This disc closes a 6-inch check valve and swings on a shaft above it. Heights run from its sealing face toward the outlet; z is up from its centre, x sideways. Sizes in mm.

- Seat: flat metal from 112 to 139 diameter, with an O-ring standing 0.6 proud at about 122
- Back pressure: 19 bar, 22 kN; none of it may load the shaft
- Shaft axis: height 18, z 81. Shaft 17.8 across, with a flat 6 from its axis on the outlet side; it drives the disc with up to 6.6 N m
- Room at the shaft: 26.8 wide between spacers, 15 above the axis
- An M5 x 10 screw, at x −7 and pointing 20° below the outlet direction, must reach a slot in the shaft
- Opens 55° into a 154 bore. The bore's top is a solid stop at heights 43 to 53
- Corrosive water; 600 a year

Twenty-two kilonewtons on a plate that must swing inside a pipe calls for a dome. The wall is about 7.5 mm and hollow toward the inlet, and its 136 mm rim acts as a tie at about 63 MPa.

The disc is investment cast in 316 with its arm, hub and stop lug, so no joint carries load. Only the sealing face and the hub's holes are machined.

The hub is 26 mm wide and 26 mm across. Its 18 mm hole has a flat for the shaft's torque and is 0.55 mm longer toward the inlet. As back pressure squeezes the O-ring, the hub moves with the disc and the metal seat takes the load. The hole runs right through, so a broach can cut it.

The lug's slope is set to lie along the top of the 154 mm bore at 55 degrees. The tapped M5 hole lets the screw sit flush in the hub.

The model, in CadQuery:

```python
"""Disc. The origin is the centre of the sealing face and y points to the inlet, so heights run along -y.

SEAT_Y and SHAFT_Y are measured from the valve's outlet face.
"""

from math import cos, radians, sin, sqrt
import cadquery as cq

EDGE = 1
OUTLET_D = 154
SEAT_Y = 53
SHAFT_Y = 35
SHAFT_Z = 81
PLAY = 0.1
DRIVE_D = 18
DRIVE_PLAY = 0.2
FLAT = 6
RETAINER_X, RETAINER_DROP, RETAINER_LENGTH = -7, 20, 10  # a screw in the hub keeps the shaft from blowing out with the gland off (ASME B16.34); set flush, with thread locker
DISC_D, DISC_RIM, RIM_ROUND, CONE_D, CONE_HEIGHT, BOSS_D, DISC_HEIGHT = 136, 6, 2, 122, 31, 37, 32
HOLLOW_D, HOLLOW_TOP_D, HOLLOW_DEPTH = 112, 32, 24  # hollow inlet side
ARM_WIDTH, ARM_HEIGHT, ARM_FILLET, NECK_FILLET, HUB_D = 26, 25, 2, 5, 26
FLOAT = 0.55
STOP_WIDTH, STOP_HEIGHT, STOP_FOOT, STOP_CREST = 9, 32, 44, 48.5
SWING = 55  # the stop lug's slope lies along the top of the outlet bore; the rim is then 3 clear of the narrowest pipe allowed, NPS 6 Schedule 40
M5 = {"d": 5, "pitch": 0.8, "hole": 5.5, "flats": 8, "nut": 4.7, "lock nut": 6.2, "washer": (10, 5.3, 1)}
HUB_Y = SHAFT_Y - SEAT_Y
RETAINER_WAY = cq.Vector(0, -cos(radians(RETAINER_DROP)), -sin(radians(RETAINER_DROP)))
RETAINER_SEAT = cq.Plane(
    origin=cq.Vector(RETAINER_X, HUB_Y, SHAFT_Z) + RETAINER_WAY * (HUB_D / 2),
    xDir=(1, 0, 0),
    normal=RETAINER_WAY,
)


def stop_slope(height):
    """The z of the stop lug's slope, at a height above the sealing face."""
    bore_top = sqrt(OUTLET_D**2 - STOP_WIDTH**2) / 2
    return SHAFT_Z - (SHAFT_Z - bore_top + (height + HUB_Y) * sin(radians(SWING))) / cos(radians(SWING))


# arm, with the neck's fillet tangent to its front and to the hub
back = HUB_Y + HUB_D / 2
neck_reach = HUB_D / 2 + NECK_FILLET
neck_dy = -ARM_HEIGHT - NECK_FILLET - HUB_Y
neck_dz = -sqrt(neck_reach**2 - neck_dy**2)
neck_share = HUB_D / 2 / neck_reach
arm = (
    cq.Workplane("YZ")
    .moveTo(-ARM_HEIGHT, 0)
    .lineTo(back, 0)
    .lineTo(back, SHAFT_Z)
    .threePointArc(
        (HUB_Y, SHAFT_Z + HUB_D / 2),
        (HUB_Y + neck_dy * neck_share, SHAFT_Z + neck_dz * neck_share),
    )
    .tangentArcPoint((-ARM_HEIGHT, SHAFT_Z + neck_dz), relative=False)
    .close()
    .extrude(ARM_WIDTH / 2, both=True)
    .faces("|X")
    .edges("not <Z")
    .fillet(EDGE)
)

disc = (
    cq.Workplane("XY")
    .moveTo(0, -DISC_HEIGHT)
    .lineTo(BOSS_D / 2, -DISC_HEIGHT)
    .lineTo(BOSS_D / 2, -CONE_HEIGHT)
    .lineTo(CONE_D / 2, -DISC_RIM)
    .lineTo(DISC_D / 2 - RIM_ROUND, -DISC_RIM)
    .tangentArcPoint((DISC_D / 2, RIM_ROUND - DISC_RIM), relative=False)
    .lineTo(DISC_D / 2, 0)
    .lineTo(0, 0)
    .close()
    .revolve(360, (0, 0, 0), (0, 1, 0))
    .union(arm)
)

# where the arm's sides and back leave the disc
disc = (
    disc.edges(
        cq.selectors.BoxSelector(
            (-ARM_WIDTH / 2 - 0.5, 2 - ARM_HEIGHT, BOSS_D / 2 + 5),
            (ARM_WIDTH / 2 + 0.5, back + 0.5, DISC_D / 2),
        )
    )
    .filter(lambda e: e.geomType() != "LINE")
    .fillet(ARM_FILLET)
)

# stop lug
stop = (
    cq.Workplane("YZ")
    .polyline(
        [
            (-ARM_HEIGHT, STOP_FOOT),
            (-ARM_HEIGHT, stop_slope(ARM_HEIGHT)),
            (-STOP_HEIGHT, stop_slope(STOP_HEIGHT)),
            (-STOP_HEIGHT, STOP_CREST),
        ]
    )
    .close()
    .extrude(STOP_WIDTH / 2, both=True)
)
disc = (
    disc.union(stop)
    .edges(
        cq.selectors.BoxSelector(
            (-STOP_WIDTH / 2 - 0.1, -ARM_HEIGHT - 0.1, STOP_FOOT - 0.1),
            (STOP_WIDTH / 2 + 0.1, -ARM_HEIGHT + 0.1, stop_slope(ARM_HEIGHT) + 0.1),
        )
    )
    .fillet(ARM_FILLET)
)

hollow = (
    cq.Workplane("XY")
    .polyline([(0, -HOLLOW_DEPTH), (HOLLOW_TOP_D / 2, -HOLLOW_DEPTH), (HOLLOW_D / 2, 0), (0, 0)])
    .close()
    .revolve(360, (0, 0, 0), (0, 1, 0))
)

# the flat carries the shaft's torque
flat = (
    cq.Workplane("YZ")
    .center(HUB_Y - FLAT - PLAY - HUB_D / 2, SHAFT_Z)
    .rect(HUB_D, HUB_D)
    .extrude(ARM_WIDTH + 1, both=True)
)
drive = (
    cq.Workplane("YZ")
    .center(HUB_Y + (FLOAT - DRIVE_PLAY) / 2, SHAFT_Z)
    .slot2D(FLOAT + DRIVE_D, DRIVE_D)
    .extrude(ARM_WIDTH, both=True)
    .cut(flat)
)

retainer = cq.Workplane(RETAINER_SEAT).circle(M5["d"] / 2).extrude(-RETAINER_LENGTH)

result = disc.cut(hollow).cut(drive).cut(retainer)
```
